Inside a robot's laser head, three 4 mm glass fibres and up to two 6 mm hoses rise along each side. A pull on them from outside must not reach their ends. Datum: centre of the robot's flange, x out of it, z up, mm.
- They rise from a cone centred at x 172, below z 0, and leave through the head's top at x 172, z 465.
- Support: an aluminium carrier, 12 thick (x 68 to 80), which ends at z 330. Its side edges stand at y ±52 and may be tapped.
- A sheet shroud lies at y ±60, from z 93 upward; in front of x 166.5 it rounds inward at a radius of 60. Nothing may touch it.
- Pull: 200 N upward on each side.
- Fibres must not be pinched or bent sharply.
- One part for each side, 600 a year. The head hangs on a wrist, so weight counts.

Only 8 mm lies between carrier and shroud, so a flat plate on the carrier's edge fits best: 2 mm of sheet and 2.2 mm of button head leave nearly 4 mm free. At the plate's front edge, where the shroud rounds inward, 3 mm are left.

The plate is 116 × 238 and reaches from the carrier to the fibres' own line. There, at x 170, three pairs of slots, 107 mm apart, take cable ties. Three ties share the pull and keep the bundle straight, so none has to be drawn tight on the glass.

The pull acts in the plate's plane, where it is stiff. 200 N at 96 mm from the screws is 19 Nm, or about 100 N on the outer two of three M4 screws, 190 mm apart. Each screw also takes a third of the pull, 67 N at right angles to that, which makes about 120 N.

A window of 56 × 170 saves weight and leaves at least 25 mm round it. 5052 sheet is laser-cut and tumbled, so no edge cuts a fibre. The plate is flat and fits either side.

The model, in OpenSCAD:

```openscad
// Tie plate. Fibres and hoses are tied to it, so that no pull from outside reaches their ends.
// It is drawn flat: x is the brief's x, y is the brief's z, and z is the plate's thickness.

$fn = 96;

CLEAR_M4 = 4.5;

ADAPTER_THICK = 18;
SPINE_DEPTH = 50;
CARRIER_REAR = ADAPTER_THICK + SPINE_DEPTH;
CARRIER_THICK = 12;

x0 = 69;
x1 = 185;
z0 = 100;
z1 = 338;
TIE_PLATE_THICK = 2;
FIBRE_X = 170;
FIBRE_TIES = [112, 219, 326];
TIE_PLATE_SCREWS = [for (z = [130, 250, 320]) [CARRIER_REAR + CARRIER_THICK / 2, z]];

// A rounded rectangle.
module oblong(width, height, r) {
    offset(r = r)
        square([width - 2 * r, height - 2 * r], center = true);
}

// Two slots for a cable tie; the bundle lies along y.
module tie_slots(width = 3, apart = 12) {
    for (side = [-1, 1])
        translate([side * apart / 2, 0])
            oblong(width, width + 4, 1);
}

module tie_plate() {
    linear_extrude(height = TIE_PLATE_THICK)
        difference() {
            translate([(x0 + x1) / 2, (z0 + z1) / 2])
                oblong(x1 - x0, z1 - z0, 4);

            // the clearance holes of its screws
            for (spot = TIE_PLATE_SCREWS)
                translate(spot)
                    circle(d = CLEAR_M4);

            translate([122, (z0 + z1) / 2])
                oblong(56, 170, 12);

            for (z = FIBRE_TIES)
                translate([FIBRE_X, z])
                    tie_slots();
        }
}

tie_plate();
```
